This toothed pulley sits on the 400 W motor that rolls a welding robot's forearm. Measured from the motor's face, the shaft is 14 mm in diameter, has a shoulder at 4 and ends at 30, with a 5 mm key from 8 to 28 and an M5 thread in its end. The belt, HTD 3M and 9 mm wide, must run between 51 and 60.5. It drives an 81-tooth pulley 1.5 times slower, 97.5 mm away, whose flange guards the belt's edge farther from the motor. Up to 47 from the face, the pulley lies in a 50 mm bore; beyond that there is a radius of 42, up to a cover at 73. Torque peaks at 2.5 N m, speed at 5,900 rpm. It runs dry. We need 1,000 a year.

The ratio fixes 54 teeth. The real task is reach: the belt runs more than 20 mm beyond the shaft's end.

So the pulley has a long hub, 26 mm across, which starts on the shaft's shoulder and carries the toothed rim out to the belt. An M5 × 40 screw passes down the bore into the shaft's end and, with a washer, clamps the whole length against the shoulder. The key takes the torque; its way is broached right through, and leaves 3.7 mm of hub above it.

Aluminium 6061 keeps the rotating mass low at 5,900 rpm, and anodising hardens the teeth for dry running. The piece is turned and its grooves are milled. One flange, 55.8 mm across, guards the belt on the motor's side and clears the wall by 2.5 mm. The driven pulley guards the other edge, so the belt slips on from the open end.

The part in CadQuery (millimetres):

```python
"""Roll motor pulley. Z runs toward the motor, whose face is at z = 135."""

import math
import cadquery as cq

SHAFT, KEY = 14, 5
CASE_X = (62, 135)
ROLL_TEETH = (54, 81)
ROLL_BELT_X = 74.5
KEYWAY_TO = 9.3
BELT_PITCH = 3
PULLEY_FACE = 9.5
GROOVE_D = 1.984
FLARE_D = 3.175
PULLEY_FLANGE = 1.5
HUB_D = 26
CHAMFER = 0.3


def pulley_d(teeth):
    return round(teeth * BELT_PITCH / math.pi - 0.76, 2)


def pulley_grooves(teeth):
    """Circle diameter and diameter of the grooves' flared mouths, and of their round floors."""
    return [(pulley_d(teeth) + 2.1, FLARE_D), (pulley_d(teeth) - 0.5, GROOVE_D)]


def belt_teeth(wheel, teeth, start):
    # Neighbouring mouths overlap, so every other groove is cut at a time
    for circle, d in pulley_grooves(teeth):
        for first in (180 / teeth, 540 / teeth):
            grooves = (
                cq.Workplane("XY", origin=(0, 0, start))
                .polarArray(circle / 2, first, 360, teeth // 2)
                .circle(d / 2)
                .extrude(PULLEY_FACE)
            )
            wheel = wheel.cut(grooves)
    return wheel


bore_r, hub_r = SHAFT / 2, HUB_D / 2
rim_r = pulley_d(ROLL_TEETH[0]) / 2
flange_r = rim_r + 2.5
flange_z = ROLL_BELT_X + PULLEY_FACE
hub_z = flange_z + PULLEY_FLANGE
end_z = CASE_X[1] - 4

# Half section, with a lead-in chamfer on each outer corner
ROLL_MOTOR_PULLEY = [
    (bore_r, ROLL_BELT_X + CHAMFER),
    (bore_r + CHAMFER, ROLL_BELT_X),
    (rim_r - CHAMFER, ROLL_BELT_X),
    (rim_r, ROLL_BELT_X + CHAMFER),
    (rim_r, flange_z),
    (flange_r - CHAMFER, flange_z),
    (flange_r, flange_z + CHAMFER),
    (flange_r, hub_z - CHAMFER),
    (flange_r - CHAMFER, hub_z),
    (hub_r, hub_z),
    (hub_r, end_z - CHAMFER),
    (hub_r - CHAMFER, end_z),
    (bore_r + CHAMFER, end_z),
    (bore_r, end_z - CHAMFER),
]

wheel = cq.Workplane("XZ").polyline(ROLL_MOTOR_PULLEY).close().revolve(360, (0, 0), (0, 1))

keyway = cq.Workplane("XY", origin=(0, 0, CASE_X[0])).box(
    KEYWAY_TO, KEY, CASE_X[1] - CASE_X[0], centered=(False, True, False)
)
wheel = wheel.cut(keyway)  # DIN 6885, 5 x 5

wheel = belt_teeth(wheel, ROLL_TEETH[0], ROLL_BELT_X)

result = wheel
```
